Top shell of a small folding quadcopter; it closes the hull over a warm flight board. All positions in mm from ground level, midway between the arm pivots: x left, y aft, z up.

- Frame below: rim at z 35.8, screw bosses at (±12, 45).
- Front arms: roots fill z 36.0 to 42.7 and swing 118° back from 30.5° ahead of x, on 5 mm posts at (±23.3, −33). The lower half-posts end at z 39.4 with a 3.0 × 0.6 spigot; a screw comes up through each. A 5 × 1 O-ring in each root grips the upper half-post at z 41.1, as the fold's friction ring.
- Clear light bar: takes the nose ahead of y −61, up to z 43.6.
- Plug-in sensor on the axis (0, −24): 13.0 spigot, shoulder at z 54, two barbs that catch under an edge at z 47.4. It must fit one way round. Its socket, 3.0 × 6.2 × 4.4, stands at z 48.3.
- Power button at (0, 12): 7.0 diameter, with a 9.2 flange that must stop at z 50.6.
- Front rotors sweep radius 59 about (±86, −75), down to z 47.
- Yearly need: 100,000.

This shell is mostly roof, so mass and heat decide it. I mould it in ABS with a 0.9 mm wall, arched to 53.3 mm at the crown. Seventeen slots of 22 × 3.4 mm along the back and four shorter ones over the shoulders let the board's heat out.

At each front pivot the canopy carries the upper half of the post, with a socket for the lower spigot and a pilot for the screw. The arms' pockets are cut into the rim, and their long walls act as the fold's stops.

The sensor drops into a well that is 13.15 mm at its foot and widens upward with the draft. The well's collar ends at z 47.4, where the barbs catch. A bridge across it holds the socket, and a 1.0 mm key lets the plug in one way only.

Under the button's hole a short boss ends at z 50.6 and stops the flange. Everything draws along z, so the mould needs no slides.

CAD program (CadQuery, mm):

```python
"""Canopy."""

import math
import cadquery as cq

WALL = 0.9
DRAFT = math.tan(math.radians(0.6))
PILOT_D = 1.1
CLEAR_D = 1.6
HEAD_BORE_D = 3.0
HEAD_BOSS_D = 4.8
SEAT = 1.0
PIVOT_X, PIVOT_Y = 23.3, 33.0
SWEEP, FOLD = 30.5, 118.0  # open arm from the x axis; travel until the pod lies beside the hull
OFFSET = 4.5
FRONT_Z = 32.2
ARM_HALF = 5.25
ARM_TOP = 10.5
ROOT_Z = 3.8
POST_D = 5.0
POST_SPLIT = 7.2
SLOT_PLAY = 0.2
THRUST_PLAY = 0.06
POST_SPIGOT, POST_SPIGOT_PLAY = (3.0, 0.6), 0.1  # each lower post enters its upper post
CANOPY_SEAM = FRONT_Z + ROOT_Z - SLOT_PLAY
SLOT_H = ARM_TOP - ROOT_Z + 2 * SLOT_PLAY
HULL_HALF, TAIL_HALF, TAIL_Y, SHOULDER_Y = 19.5, 18.7, 54.5, -17.0
HULL_DRAFT = 0.015
BAR_TOP = 43.6
BAR_END_Y = -61.0
WING_PLAN = [(14, -70.5), (22.4, -63.3), (29.2, BAR_END_Y), (32.5, -40), (32, -27), (22.5, SHOULDER_Y)]
CANOPY_SCREWS = [(-12, 45), (12, 45)]
BACK_PLAN = [(8, -73, 5), (16, -56, 25), (HULL_HALF - 0.19, -24, 40), (HULL_HALF - 0.19, 45, 20), (TAIL_HALF - 0.19, TAIL_Y - 0.19, 2)]
BACK_ROWS = [(-75, 46, 43), (-53, 51, 46.5), (-31, 53, 48.8), (-9, 53.3, 49), (13, 53, 48.2), (35, 51, 45.8), (57, 44.5, 39.2)]  # y, crown, height at x = 20
HOOD_PLAN = [(14, -76.5, 6), (22.5, -74, 4), (27, -68, 6), *[(x, y, r) for (x, y), r in zip(WING_PLAN[2:], (0, 6, 2, 0))]]
HOOD_ROWS = [(-79, 45.6, 44.4), (-58, 48.4, 44.6), (-37, 49.8, 45.3), (-15, 49.5, 45.4)]  # y, crown, height at x = 34
TURRET_Y = -24.0
TURRET_Z = 54.0
SPIGOT_D = 13.0
WELL_D = 13.15
COLLAR_H = 2.4
NECK_D = 16.0
CLIP_Z = 47.4
HEAD_SOCKET = (3.0, 6.2, 4.4)
HEAD_SOCKET_Z = CLIP_Z + WALL
TURRET_KEY_W = 1.0
BUTTON_Y = 12.0
BUTTON_D = 7.0
BUTTON_STOP_Z = 50.6
CANOPY_VENTS, CANOPY_VENT = [(5.2 * (k - (count - 1) / 2), y) for y, count in ((-45, 5), (-4, 6), (29, 6)) for k in range(count)], (22, 3.4)
HOOD_VENTS, HOOD_VENT_L = [(side * x, -54) for side in (-1, 1) for x in (20, 25.2)], 13.0


def both(half):
    """A half outline (x > 0, front to rear) and its mirror image."""
    return [*half, *[(-c[0], *c[1:]) for c in reversed(half)]]


def box_plan(x0, x1, y0, y1, r=0.0):
    return [(x0, y0, r), (x1, y0, r), (x1, y1, r), (x0, y1, r)]


def outline(corners, z=0.0, grow=0.0):
    """A wire through corners (x, y, radius) at height z, offset outward by grow."""
    if sum(a[0] * b[1] - b[0] * a[1] for a, b in zip(corners, corners[1:] + corners[:1])) < 0:
        corners = corners[::-1]
    points, runs = [cq.Vector(c[0], c[1], z) for c in corners], []
    for k, p in enumerate(points):
        a, b = (p - points[k - 1]).normalized(), (points[(k + 1) % len(points)] - p).normalized()
        turn = math.atan2(a.cross(b).z, a.dot(b))
        p = p + cq.Vector(a.y + b.y, -a.x - b.x, 0) * (grow / (1 + a.dot(b)))
        r = corners[k][2] if len(corners[k]) > 2 else 0
        if r:
            r = max(r + (grow if turn > 0 else -grow), 0.2)
            t = r * math.tan(abs(turn) / 2)
            runs.append([p - a * t, p + (b - a).normalized() * (r / math.cos(turn / 2) - r), p + b * t])
        else:
            runs.append([p])
    edges = []
    for run, following in zip(runs, runs[1:] + runs[:1]):
        if len(run) == 3:
            edges.append(cq.Edge.makeThreePointArc(*run))
        edges.append(cq.Edge.makeLine(run[-1], following[0]))
    return cq.Wire.assembleEdges(edges)


def drafted(corners, z0, z1, grow=0.0, slope=DRAFT):
    """An extrusion that has its size at z0 and narrows by the draft toward z1."""
    wires = [outline(corners, z0, grow), outline(corners, z1, grow - slope * abs(z1 - z0))]
    return cq.Workplane(obj=cq.Solid.makeLoft(wires, True))


def block(half_x0, half_x1, half_y, z0, z1):
    """A box about the turret's axis, from x = half_x0 to half_x1."""
    return (
        cq.Workplane("XY", origin=((half_x0 + half_x1) / 2, TURRET_Y, z0))
        .rect(half_x1 - half_x0, 2 * half_y)
        .extrude(z1 - z0)
    )


def round_post(places, d, z0, z1, slope=DRAFT):
    """Bosses or holes of diameter d at z0, narrowing by the draft toward z1."""
    radii = (d / 2, d / 2 - slope * abs(z1 - z0))[::1 if z1 > z0 else -1]
    cone = cq.Solid.makeCone(*radii, abs(z1 - z0), cq.Vector(0, 0, min(z0, z1)))
    return cq.Workplane("XY").pushPoints(places).eachpoint(lambda loc: cone.moved(loc), True, True)


def bore(places, d, z0, z1):
    return cq.Workplane("XY", origin=(0, 0, z0)).pushPoints(places).circle(d / 2).extrude(z1 - z0)


def pilots(places, mouth, end):
    """Drafted holes for the screws to form their threads in."""
    return round_post(places, PILOT_D + DRAFT * abs(end - mouth), mouth, end)


def lead_in(places, d, z, way, size=0.3):
    """A chamfer at the mouth z of a bore that runs on along way."""
    return round_post(places, d + 2 * size + 0.2, z - 0.1 * way, z + (size + 0.05) * way, 1)


def head_holes(places, mouth, seat):
    """Counterbores from mouth to seat, and the screws' clearance holes beyond."""
    way = 1 if seat > mouth else -1
    counterbores = round_post(places, HEAD_BORE_D + 2 * DRAFT * abs(seat - mouth), mouth, seat)
    return counterbores.union(bore(places, CLEAR_D, seat - 0.1 * way, seat + (SEAT + 0.3) * way))


def slots(places, length, width, z0, z1):
    return (
        cq.Workplane("XY", origin=(0, 0, z0))
        .pushPoints(places)
        .rect(width, length)
        .extrude(z1 - z0)
        .edges("|Z")
        .fillet(width * 0.4)
    )


def pivot_point(side, end, along, aside, fold=0.0):
    """Where a point of an arm lies: side +1 is left, end +1 is rear; along and aside from the pivot."""
    angle = math.radians(SWEEP - fold)
    x = along * math.cos(angle) - aside * math.sin(angle)
    y = along * math.sin(angle) + aside * math.cos(angle)
    return side * (PIVOT_X + x), end * (PIVOT_Y + y)


def pivots(end):
    return [(side * PIVOT_X, end * PIVOT_Y) for side in (-1, 1)]


def pocket_plan(side, end):
    """The room that an arm's root sweeps; its two long walls are the stops."""
    outer, inner = OFFSET + ARM_HALF + 0.02, OFFSET - ARM_HALF - 0.02
    return [pivot_point(side, end, 24, outer), pivot_point(side, end, -3, outer), (side * 15.8, end * 36), (side * 15.8, end * 26),
            pivot_point(side, end, 11, inner, FOLD), pivot_point(side, end, 24, inner, FOLD), (side * 45, end * 20)]


def pivot_ribs(end, z0, z1):
    """Ribs along and across each open arm."""
    z1 += math.copysign(SLOT_PLAY - THRUST_PLAY, z1 - z0)
    ribs = cq.Workplane("XY")
    for side in (-1, 1):
        for plan in (box_plan(-5.6, 8.9, -0.5, 0.5), box_plan(-0.5, 0.5, -5, 5.4)):
            rib = drafted([pivot_point(side, end, along, aside) for along, aside, _ in plan], z1, z0, slope=-DRAFT)
            ribs = ribs.add(rib)
    return ribs.combine()


def post_mouths(end, z):
    """The upper pivot posts' ends: a lead-in for the friction ring, and a socket for the lower post's spigot."""
    mouths = bore(pivots(end), POST_SPIGOT[0] + POST_SPIGOT_PLAY, z - 0.1, z + POST_SPIGOT[1] + 0.1)
    for x, y in pivots(end):
        mouths = mouths.union(
            cq.Workplane("XZ", origin=(x, y, 0))
            .polyline([(POST_D / 2 - 0.35, z - 0.1), (POST_D / 2 + 0.3, z - 0.1), (POST_D / 2 + 0.3, z + 1.3)])
            .close()
            .revolve(360, (0, 0), (0, 1))
        )
    return mouths


def crown(rows, half, drop):
    """A smooth roof through rows (y, crown, height at the side)."""
    def arch(y, top, edge):
        ends = [cq.Vector(x, y, edge - 1.1 * drop) for x in (-half, half)]
        feet = [cq.Vector(x, y, 30) for x in (-half, half)]
        return cq.Wire.assembleEdges([
            cq.Edge.makeThreePointArc(ends[0], cq.Vector(0, y, top - drop), ends[1]),
            cq.Edge.makeLine(ends[1], feet[1]),
            cq.Edge.makeLine(feet[1], feet[0]),
            cq.Edge.makeLine(feet[0], ends[0]),
        ])
    return cq.Workplane(obj=cq.Solid.makeLoft([arch(*row) for row in rows]))


def canopy_skin(inset=0.0):
    """Back and hood: the outside, or with an inset the room under them."""
    back, hood = [
        drafted(both(plan), CANOPY_SEAM - inset, 56, -side_wall, slope=HULL_DRAFT).intersect(crown(rows, half, 1.02 * inset))
        for plan, rows, half, side_wall in ((BACK_PLAN, BACK_ROWS, 20, inset), (HOOD_PLAN, HOOD_ROWS, 34, 1.15 * inset))
    ]
    return back.union(hood)


def turret_well():
    """The bore that the turret's spigot enters."""
    return round_post([(0, TURRET_Y)], WELL_D, CLIP_Z, TURRET_Z + 1, slope=-DRAFT)


slot_top, post_end = CANOPY_SEAM + SLOT_H, FRONT_Z + POST_SPLIT
turret, button = [(0, TURRET_Y)], [(0, BUTTON_Y)]

canopy = canopy_skin()
for side in (-1, 1):  # a small fin on each edge of the back
    fin = [outline(box_plan(side * 17.6 - 0.6, side * 17.6 + 0.6, *span, 0.4), z, grow) for z, span, grow in ((45, (23, 37.5), 0.1), (49.4, (33, 36), 0))]
    canopy = canopy.union(cq.Workplane(obj=cq.Solid.makeLoft(fin, True)))
canopy = canopy.cut(canopy_skin(WALL))
canopy = canopy.cut(drafted(box_plan(-40, 40, -85, BAR_END_Y + 0.1), CANOPY_SEAM - 0.1, BAR_TOP))
for side in (-1, 1):
    canopy = canopy.cut(drafted(pocket_plan(side, -1), CANOPY_SEAM - 0.1, slot_top, DRAFT * SLOT_H))

# posts, ribs and bosses
posts = (
    round_post(pivots(-1), POST_D + 0.21, 50, post_end)
    .union(pivot_ribs(-1, 50, slot_top))
    .union(round_post(CANOPY_SCREWS, HEAD_BOSS_D + 0.3, 50, CANOPY_SEAM))
    .intersect(canopy_skin(WALL / 2))
)
canopy = (
    canopy.union(posts)
    .cut(pilots(pivots(-1), post_end - 0.1, post_end + 6))
    .cut(post_mouths(-1, post_end))
    .cut(head_holes(CANOPY_SCREWS, 50, CANOPY_SEAM + SEAT))
)

# well for the turret, guide for the button and vents
canopy = canopy.union(round_post(turret, NECK_D, 52, TURRET_Z))
collar = round_post(turret, WELL_D + 2.1, 52.5, CLIP_Z)  # its collar runs on down to the barbs and to the bridge
for side, way in ((-1, -1), (-1, 1), (1, -1), (1, 1)):
    collar = collar.cut(drafted(box_plan(side * 2.4, side * 10, TURRET_Y + way * 2.4, TURRET_Y + way * 10), CLIP_Z - 1, TURRET_Z - COLLAR_H))
canopy = canopy.union(collar).cut(turret_well()).cut(lead_in(turret, SPIGOT_D + 0.2, TURRET_Z, -1))

# the bridge, with the key and the socket's pocket; its open side admits the lead
(half, long), reach = [size / 2 + 0.05 for size in HEAD_SOCKET[:2]], WELL_D / 2 + 0.4
bridge = (
    block(-half - WALL, half + WALL, reach, CLIP_Z, HEAD_SOCKET_Z)
    .union(block(-half - WALL, half + WALL, long + WALL, CLIP_Z, HEAD_SOCKET_Z + 2))
    .union(drafted(box_plan(-TURRET_KEY_W / 2, TURRET_KEY_W / 2, TURRET_Y + long + 0.8, TURRET_Y + reach), TURRET_Z - 0.2, CLIP_Z + 0.1, slope=-DRAFT))
    .cut(block(-half, half, long, HEAD_SOCKET_Z, TURRET_Z))
    .cut(block(-half, half + 2, long - 0.8, CLIP_Z - 1, TURRET_Z))
)
canopy = (
    canopy.union(bridge)
    .union(round_post(button, BUTTON_D + 2.3, 52.4, BUTTON_STOP_Z))
    .cut(bore(button, BUTTON_D + 0.4, 45, 60))
    .cut(slots(CANOPY_VENTS, *CANOPY_VENT, 46, 60))
    .cut(slots(HOOD_VENTS, HOOD_VENT_L, CANOPY_VENT[1], BAR_TOP, 60))
)

result = canopy
```
